The guide tube at the tip of a screwdriving head needs a bracket that holds it on the bit's axis. All distances are from that axis.
1. Guide tube: a 12 mm spigot, 15 long, comes from below with a 17 mm shoulder. Its upper 9 mm is threaded M12 × 1 for a nut 6 thick and 21 across corners.
2. Support: the lower end of an arm, a face 26 wide that lies 24 to 32 behind the axis and square to it. It has an M4 thread 28 behind the axis and two holes for 3 mm pins at ±8.5 on the same line, 5 deep.
3. The bracket carries the pins, 12 mm long.
4. A crash pushes the tube upward with 90 N.
5. The job lies below, so nothing may hang lower than the tube's shoulder.
6. One per machine, 300 a year.

A flat plate between arm and tube is enough, if its bore and pin holes agree. I mill it from 6061 and ream the bore and both pin holes in the same set-up.

The thickness is 8 mm. The spigot's thread starts at 6, so the nut pulls the shoulder tight, and 7 mm of thread remain for a 6 mm nut. The pins are pressed in over 8 mm and stand 4 mm into the arm. The M4 head is sunk 4.2 deep from below, so nothing hangs under the shoulder.

In plan it is 26 × 47 mm, as wide as the arm, with 8 mm corners in front. The nut's corners stay inside it.

In a crash the plate bends at the arm's front edge with 90 × 24 = 2.2 N m, which is 8 MPa on 26 × 8 mm. The single screw sits 4 mm behind that edge and takes 540 N, well within an M4. The bore is 12.03, a close sliding fit.

The model, in OpenSCAD:

```openscad
// Nose foot, the plate between arm and guide tube. y points up and z forward, away from the arm.
//
// The bit's axis is parallel to y, at x = 0 and z = 129; the underside, where the tube's shoulder sits, is y = -108.

$fn = 96;
eps = 0.01;

CLEAR_M4 = 4.5;
COUNTERBORE_M4 = 7.5;
PIN_PRESS = 2.98;
MGN12_BLOCK_H = 13;
SLIDE_Z = 68;
SLIDE_T = 8;
SEAT_Z = SLIDE_Z + SLIDE_T + MGN12_BLOCK_H;
SEAT_T = 8;
BIT_Z = 129;
NOZZLE_ARM_Y = -100;
NOZZLE_ARM_W = 26;
NOZZLE_ARM_T = 8;
NOSE_FOOT_T = 8;
NOSE_FOOT_PINS = [-8.5, 8.5];
NOSE_THREAD = 12;

NOSE_Y = NOZZLE_ARM_Y - NOSE_FOOT_T;
NOSE_FOOT_Z = SEAT_Z + SEAT_T + NOZZLE_ARM_T / 2;

// Holes from the points on the face at z = 0, going down.
module drilled(points, d, depth) {
    for (p = points)
        translate([p[0], p[1], -depth])
            cylinder(d = d, h = depth + eps);
}

module counterbored(points, clear, depth, counterbore, head) {
    drilled(points, clear, depth);
    drilled(points, counterbore, head);
}

module coned(points, small, large) {
    depth = (large - small) / 2;
    for (p = points)
        translate([p[0], p[1], -depth - eps])
            cylinder(r1 = small / 2 - eps, r2 = large / 2 + eps, h = depth + 2 * eps);
}

// A fitting bore with its lead-in.
module seat(points, d, depth) {
    drilled(points, d, depth);
    coned(points, d, d + 0.8);
}

// A symmetric outline from its right half; a corner's third number is its radius.
module outline(corners) {
    hull()
        for (c = corners, side = [-1, 1])
            translate([side * c[0], c[1]])
                circle(r = c[2]);
}

module nose_foot() {
    half = NOZZLE_ARM_W / 2;
    back = SEAT_Z + SEAT_T;
    through = NOSE_FOOT_T + eps;

    // Drawn in x and z, with the underside at z = 0 facing up.
    translate([0, NOSE_Y, 0])
        rotate([90, 0, 0])
            difference() {
                translate([0, 0, -NOSE_FOOT_T])
                    linear_extrude(NOSE_FOOT_T)
                        outline([
                            [half - 1, back - 2 + 1, 1],
                            [half - 8, BIT_Z + half - 8, 8]
                        ]);
                seat([[0, BIT_Z]], NOSE_THREAD + 0.03, through);
                counterbored([[0, NOSE_FOOT_Z]], CLEAR_M4, through, COUNTERBORE_M4, 4.2);
                drilled([for (x = NOSE_FOOT_PINS) [x, NOSE_FOOT_Z]], PIN_PRESS, through);
            }
}

nose_foot();
```
